This part joins a ball nut to the hollow rod of an electric cylinder and slides in the barrel; 120 a year. Datum is the nut's flange face. The nut's body, 63 across, reaches 79 mm in; its flange takes eight M8 screws on a 78 circle, in two groups of four at 30° steps, each centred a quarter turn from the keyways, and it is greased through a hole at 42. The rod, 60/48, has an M60 × 2 foot 22 long below a 59.8 shank, and its end face sits at 87. The barrel's bore is 95, with two opposite keyways 16.3 wide and 103 across their floors. The part carries a guide band 25 × 1.5, two keys 50 × 16 × 10 centred at 75, and, a quarter turn away, a magnet 80 × 10 × 5 centred at 78. A grease port faces it at 42, 24 mm off the axis, and the part carries an M6 funnel nipple there. At full travel its end, at 125, meets a rubber stop. Loads are 18 kN either way and 32 N m.

Push, pull and torque all pass through this piece, so I turn it from C45 and then mill the pockets. At 94 mm across it clears the bore by 0.5 all round, and only the band, in its groove near the nut, touches the bore.

The rod's face bears on a shoulder 6 mm thick. Push shears that at 18,000/(π × 63 × 6) = 15 MPa. Pull goes through the thread. A thread alone would not centre the rod, so beyond it a 59.84 register, 13 mm long, fits the ground shank.

The key pockets are 6 mm deep, which leaves each key 4 mm proud in its keyway. Torque loads a key with only about 330 N. The magnet's pocket sets it 0.5 mm below the surface.

Grease enters through a threaded recess opposite the port. An inner groove at 42 leads it round to the nut's hole, and 2 mm holes bleed some to the keyways.

The part in build123d (millimetres):

```python
"""Nut carrier."""

import math
from build123d import *

STROKE = 820
LEAD_IN = 0.5
PITCH = {5: 0.8, 6: 1, 8: 1.25, 10: 1.5, 16: 2}
BARREL_Z = 255
FRONT_Z = 1350
HOUSING_SPIGOT = 5
BARREL_BORE = 95
SPIGOT_D = BARREL_BORE - 0.1            # the bore is honed, and both ends are faced square to it
PORT_Y = 24
FRONT_SPIGOT = 29
ROD_D = 60
ROD_THREAD = 22
ROD_GROUND = ROD_D - 0.2                # ground under size, to leave room for the chrome
ROD_REGISTER = ROD_GROUND + 0.04        # the carrier's bore, which centres the rod's unplated foot
LOWER_BUFFER, UPPER_BUFFER, BUFFER_SINK = (52, 82, 60), (65, 84, 50), 10
BUFFER_PLATE = (44, 94, 12)
NUT_D, NUT_L, NUT_FLANGE, NUT_PCD = 63, 93, (93, 70, 14), 78  # DIN 69051 form B
BUFFER_TOP = BARREL_Z + HOUSING_SPIGOT - BUFFER_SINK + LOWER_BUFFER[2]
NUT_Z = BUFFER_TOP + BUFFER_PLATE[2]
CARRIER_Z = NUT_Z + NUT_FLANGE[2]
CARRIER_L = FRONT_Z - FRONT_SPIGOT + BUFFER_SINK - UPPER_BUFFER[2] - STROKE - CARRIER_Z
CARRIER_D, CARRIER_BORE, CARRIER_SEAT = 94, 44, 87
LUBE_Z = 42
LUBE_FLOOR = 31
LUBE_RECESS = 12
LUBE_GROOVE = (67, 6)
LUBE_BLEED = 2
BAND, BAND_Z = (SPIGOT_D - 3, SPIGOT_D, 25), 8
KEY = (50, 16, 10)
KEY_Z = 75
KEY_FLOOR = 41
MAGNET = (80, 10, 5)
MAGNET_Z = 78
MAGNET_POCKET, MAGNET_FLOOR = (MAGNET[0] + 6, MAGNET[1] + 0.4, 3), CARRIER_D / 2 - MAGNET[2] - LEAD_IN
UP = (Align.CENTER, Align.CENTER, Align.MIN)


def tan(degrees):
    return math.tan(math.radians(degrees))


def circle_of(pcd, angles=(45, 135, 225, 315), at=(0, 0)):
    return [(at[0] + pcd / 2 * math.cos(math.radians(a)), at[1] + pcd / 2 * math.sin(math.radians(a))) for a in angles]


def half_section(points):
    """The (radius, z) outline of a turned piece."""
    return Face(Wire.make_polygon([(r, 0, z) for r, z in points]))


def hole_section(d, depth, tapped=True):
    """A blind hole from z = 0 down: tapped or reamed to depth, drilled further, ending in the drill's point."""
    drill, deeper = (d - PITCH[d], depth + 4 * PITCH[d]) if tapped else (d - 0.3, depth + 3)
    return half_section([(0, 0), (d / 2, 0), (d / 2, -depth), (drill / 2, -depth), (drill / 2, -deeper), (0, -deeper - drill / 2 / tan(59))])


def blind_hole(d, depth, tapped=True):
    with BuildPart(mode=Mode.PRIVATE) as hole:
        revolve(hole_section(d, depth, tapped), Axis.Z)
    return hole.part


def facing(point, normal):
    return Plane(point, z_dir=normal).location


BOTH = (-1, 1)


def groove_section(root, z0, z1, reach=10):
    """A turned groove; a negative reach cuts it into a bore."""
    return half_section([(root / 2, z0), (root / 2 + reach, z0), (root / 2 + reach, z1), (root / 2, z1)])


NUT_SCREWS = circle_of(NUT_PCD, (45, 75, 105, 135, 225, 255, 285, 315))
NUT_ROOM_L = NUT_L - NUT_FLANGE[2] + 2
BAND_GROOVE = (BAND[0], BAND_Z - 0.1, BAND_Z + BAND[2] + 0.1)
CARRIER_RELIEF = (ROD_D + 0.6, CARRIER_SEAT, CARRIER_SEAT + 4)
CARRIER_ENTRY = (CARRIER_RELIEF[0], CARRIER_SEAT + ROD_THREAD - 2, CARRIER_SEAT + ROD_THREAD + 3)  # thread below this groove, register above
CARRIER_GROOVE = (LUBE_GROOVE[0], LUBE_Z - LUBE_GROOVE[1] / 2, LUBE_Z + LUBE_GROOVE[1] / 2)
MAGNET_PLANE = Plane((0, -MAGNET_FLOOR, MAGNET_Z), (0, 0, 1), (0, -1, 0))
LUBE_PLACE = facing((LUBE_FLOOR, PORT_Y, LUBE_Z), (1, 0, 0))

r, c, register, thread = CARRIER_D / 2, 1, ROD_REGISTER / 2, ROD_D / 2
with BuildPart() as carrier:
    revolve(half_section([(r - c, 0), (r, c), (r, CARRIER_L - c), (r - c, CARRIER_L), (register + LEAD_IN, CARRIER_L), (register, CARRIER_L - LEAD_IN), (register, CARRIER_ENTRY[1]), (thread, CARRIER_ENTRY[1]),
                          (thread, CARRIER_SEAT), (CARRIER_BORE / 2, CARRIER_SEAT), (CARRIER_BORE / 2, NUT_ROOM_L), (NUT_D / 2, NUT_ROOM_L), (NUT_D / 2, LEAD_IN), (NUT_D / 2 + LEAD_IN, 0)]), Axis.Z)
    revolve(groove_section(*BAND_GROOVE), Axis.Z, mode=Mode.SUBTRACT)
    for groove in (CARRIER_RELIEF, CARRIER_ENTRY, CARRIER_GROOVE):
        revolve(groove_section(*groove, reach=-3), Axis.Z, mode=Mode.SUBTRACT)
    with Locations(LUBE_PLACE):
        Cylinder(LUBE_RECESS / 2, r, align=UP, mode=Mode.SUBTRACT)
        add(blind_hole(6, 7), mode=Mode.SUBTRACT)
    with Locations(facing((0, 0, LUBE_Z), (1, 0, 0))):
        Hole(LUBE_BLEED / 2)
    with Locations(*[facing((x, y, 0), (0, 0, -1)) for x, y in NUT_SCREWS]):
        add(blind_hole(8, 18), mode=Mode.SUBTRACT)
    with BuildSketch(*[Plane((s * KEY_FLOOR, 0, KEY_Z), (0, 0, 1), (s, 0, 0)) for s in BOTH]):
        SlotOverall(*KEY[:2])
    extrude(amount=KEY[2], mode=Mode.SUBTRACT)
    with Locations(facing((0, 0, KEY_Z), (1, 0, 0))):
        Hole(5 / 2)
    with BuildSketch(MAGNET_PLANE):
        RectangleRounded(*MAGNET_POCKET)
    extrude(amount=r, mode=Mode.SUBTRACT)

result = carrier.part
```
